- Sits on an eccentric shaft between a cam and a taper bearing, and sets that bearing's preload of 1.5 kN.
- Datum: the cam's end face, square to the shaft. The shaft is 55.015 mm across there, with a small relief at the cam's foot.
- The cam is 60 mm across and 2 mm off centre, so its rim lies between 28 and 32 mm from the shaft's axis.
- A caged roller set on the cam must not wander off its end; its cage starts about 0.8 mm outside the cam's rim.
- The bearing's cone has a back 68 mm across, nominally 3 mm from the cam. The real distance is gauged on each unit. A puller must be able to grip the cone's back.
- 3,000 a year, running in grease.

Two neighbours pull the outside diameter in opposite directions. It has to cover the cage, and leave the cone's back free. At 64 mm it reaches 32 mm radius: on the cam's low side it overlaps the cage by about 3 mm, which is enough to hold the whole set, and the cone stands 2 mm proud all round for the puller.

The bore is 55.1 mm, a loose fit on the journal, because the faces do the work and the ring should lie flat on the cam.

Thickness is 3 mm as drawn, but it is ground to the gauged distance of each unit before the cone goes on. That sets the preload without nuts or shims. I turn it from 100Cr6 tube and harden it through, so that the faces don't bed in and lose the setting, and the cage can rub on it.

CAD program (build123d, mm):

```python
"""Cam spacer."""

from build123d import *

BREAK = 0.3
SHAFT_D = 55
CAM_SPACER_OD, CAM_SPACER_T, CAM_SPACER_PLAY = 64, 3, 0.1
CHAMFER = "chamfer"


def half_section(corners):
    """The sketch of a turned piece, from corners (radius, z) or (radius, z, kind, size); any kind but CHAMFER gives a fillet."""
    with BuildSketch(Plane.XZ) as section:
        Polygon(*[corner[:2] for corner in corners], align=None)
        for r, z, kind, size in [corner for corner in corners if len(corner) == 4]:
            vertex = section.vertices().sort_by_distance((r, z, 0))[0]
            if kind == CHAMFER:
                chamfer(vertex, size)
            else:
                fillet(vertex, size)
    return section.sketch


def ring_section(bore, outside, height, edge):
    return [(bore / 2, 0, CHAMFER, edge), (outside / 2, 0, CHAMFER, edge), (outside / 2, height, CHAMFER, edge), (bore / 2, height, CHAMFER, edge)]


CAM_SPACER_R = (SHAFT_D + CAM_SPACER_PLAY) / 2
CAM_SPACER_SECTION = ring_section(2 * CAM_SPACER_R, CAM_SPACER_OD, CAM_SPACER_T, BREAK)

with BuildPart() as spacer:
    revolve(half_section(CAM_SPACER_SECTION), Axis.Z)

result = spacer.part
```
